This part hangs a 21 kg worm gearmotor under two frame rails, where it drives an ingot elevator by chain. Measured from the motor's shaft axis, the rails' undersides are 135 mm up and their centrelines 83 mm to the left and 42 mm to the right; each rail is 50 mm wide. The gearbox's flat side has four M8 threads on a 67 mm square, and a 45 mm hollow shaft stands 20 mm out of it. The chain runs 145 mm from that side and pulls 2.0 kN to the left, 32° below level. The axis must shift 5 mm either way, horizontally, to tension it. Two upright 8 mm ribs, 83 mm left and 56 mm right, back the part down to 40 mm below the axis. A floor lies 133 mm below the axis. Forty a year.

The chain's offset pull is the main load: 2.0 kN × 145 mm = 290 N m, tipping the motor out of its plane. The ribs take that, so the part can be a flat plate that spans the 139 mm between them. It is 8 mm S235, laser-cut, 160 wide and 190 high, welded to ribs and rails. Its top edge runs under both rails.

Tensioning is cut into the plate. The four M8 screws pass through slots 9 mm wide and 21 mm long, which give 6 mm either way. The middle opening is a slot too, 50 mm high and 62 mm long, so the 45 mm hollow shaft keeps 2.5 mm of clearance at both ends of the travel.

CAD program (build123d, mm):

```python
"""Motor plate."""

import math
from build123d import *

CLEAR = {3: 3.4, 4: 4.5, 5: 5.5, 6: 6.6, 8: 9, 10: 11, 12: 13.5, 24: 25}  # clearance holes
FRAME_TUBE = (50, 50, 5)
T = FRAME_TUBE[0]
FRAME_LENGTH = 1500
SECOND_POST_X, LEG_X, REAR_X = 181, 1095, FRAME_LENGTH - T / 2
MID_Z = 800
MID_CROSS_X = (287, 412, 695, LEG_X, REAR_X)
PITCH = 19.05
TEETH = 17
DRIVE_TEETH = 13
ELEVATOR_LINKS = 90
DRIVE_LINKS = 46
TAKEUP_WAY = SECOND_POST_X - 1.5 * T
HEAD_X, HEAD_Z, MOTOR_Z = T + TAKEUP_WAY / 2, 1170, 640


def centres(links, teeth):
    return (links - teeth) / 2 * PITCH


FOOT_Z = HEAD_Z - centres(ELEVATOR_LINKS, TEETH)
DRIVE_ANGLE = math.degrees(math.asin((MOTOR_Z - FOOT_Z) / centres(DRIVE_LINKS, DRIVE_TEETH)))
MOTOR_X = HEAD_X + centres(DRIVE_LINKS, DRIVE_TEETH) * math.cos(math.radians(DRIVE_ANGLE))
GEAR_HOLES = 67
MOUNT = 8
GEAR_SLIDE = (-6, 6)
CUT = Mode.SUBTRACT


def both(size):
    return (-size / 2, size / 2)


def grid(a, b):
    return [(u, v) for u in both(a) for v in both(b)]


def raise_to(sketch, plane, limits, mode=Mode.ADD):
    """Extrudes a sketch between two limits along the plane's normal."""
    extrude(plane.offset(min(limits)) * sketch, abs(limits[1] - limits[0]), dir=plane.z_dir, mode=mode)


def rounded(u, v, radius):
    """A rectangle between the limits u and v, with round corners."""
    with BuildSketch(mode=Mode.PRIVATE) as shape:
        with Locations((sum(u) / 2, sum(v) / 2)):
            RectangleRounded(abs(u[1] - u[0]), abs(v[1] - v[0]), radius)
    return shape.sketch


def slots(points, length, width, angle=0):
    with BuildSketch(mode=Mode.PRIVATE) as shape:
        with Locations(*points):
            SlotOverall(length, width, rotation=angle)
    return shape.sketch


def slide_slots(points, slide, d, t):
    """Slots that let a screw or shaft of the diameter d move along x between the limits slide."""
    raise_to(slots([(x + sum(slide) / 2, y) for x, y in points], d + slide[1] - slide[0], d), Plane.XY, (0, t), CUT)


u = (MID_CROSS_X[0] - 15 - MOTOR_X, MID_CROSS_X[1] + 20 - MOTOR_X)
v = (-55, MID_Z - T / 2 - MOTOR_Z)
slide = GEAR_SLIDE
bore = 50

with BuildPart() as piece:
    raise_to(rounded(u, v, 3), Plane.XY, (0, MOUNT))
    slide_slots([(0, 0)], slide, bore, MOUNT)
    slide_slots(grid(GEAR_HOLES, GEAR_HOLES), slide, CLEAR[8], MOUNT)

result = piece.part
```
